Single-acting air piston for a small gripper; it pushes a lever and has no rod.

- Bore: 18 mm, in polyamide. A shoulder with a 16 mm opening is the home stop and the datum.
- The bore holds its size for 12.5 mm from the shoulder, then widens to 18.5.
- Lever: a glass-filled plastic crown of radius 6, wider than 8 mm, touching 13.6 mm from the shoulder at home and up to 1 mm off the axis.
- Stroke 4.3 mm; the seal must stay in the true bore.
- Seal: O-ring 14 × 2.
- Air up to 7 bar, so 178 N. Damp room air, greased bore.
- Yearly need: 1,800.

A rodless piston has to guide itself, seal and present a hard face to the lever. Turned 6061 aluminium does this at low mass, and hard anodising protects it from the glass-filled crown. A plastic piston that swelled by 0.5 % in damp air would use up 0.09 of the 0.1 mm of play.

- The body is 17.9 mm in diameter and 12 mm long. At full stroke the inner land and the first 1.5 mm of the outer land are still in the true bore.
- The groove is 14.5 mm at its floor and 2.6 mm wide, centred 5.5 mm from the inner face. It squeezes the stretched ring by 11 %, and the groove ends its travel 1.5 mm short of the wider mouth.
- A flat pad, 8 mm across and 1.6 mm high, meets the crown. Line contact at 178 N gives about 90 MPa.
- A 6 mm recess, 7 mm deep, takes off 0.6 g.

The part in OpenSCAD (millimetres):

```openscad
// Piston. Stands on its inner face; the flat pad pushes the lever's crown.

$fn = 96;
eps = 0.01;

LEAD_IN = 0.3;
BORE_D = 18;
PISTON_L = 12;
PISTON_PAD_H = 1.6;
PISTON_PAD_D = 8;
PISTON_PAD_FOOT_D = 9.2;
PISTON_PLAY = 0.1;
PISTON_CHAMFER = 0.5;
RECESS_D = 6;
RECESS_DEPTH = 7;
GROOVE_D = 14.5;
GROOVE_W = 2.6;
GROOVE_Z = 5.5;

r = (BORE_D - PISTON_PLAY) / 2;
top = PISTON_L + PISTON_PAD_H;

// Length of a 118 degree drill point.
function point_length(d) = d / 2 / tan(59);

// A hole upwards from z = 0, with the drill's point.
module drill(d, depth) {
    rotate_extrude()
        polygon([[0, -eps], [d / 2, -eps], [d / 2, depth], [0, depth + point_length(d)]]);
}

module piston() {
    difference() {
        rotate_extrude()
            difference() {
                polygon([
                    [0, 0], [r - LEAD_IN, 0], [r, 2 * LEAD_IN],
                    [r, PISTON_L - PISTON_CHAMFER], [r - PISTON_CHAMFER, PISTON_L],
                    [PISTON_PAD_FOOT_D / 2, PISTON_L], [PISTON_PAD_D / 2, top], [0, top]
                ]);
                translate([GROOVE_D / 2, GROOVE_Z - GROOVE_W / 2])
                    square([r - GROOVE_D / 2 + eps, GROOVE_W]);
            }
        drill(RECESS_D, RECESS_DEPTH);
    }
}

piston();
```
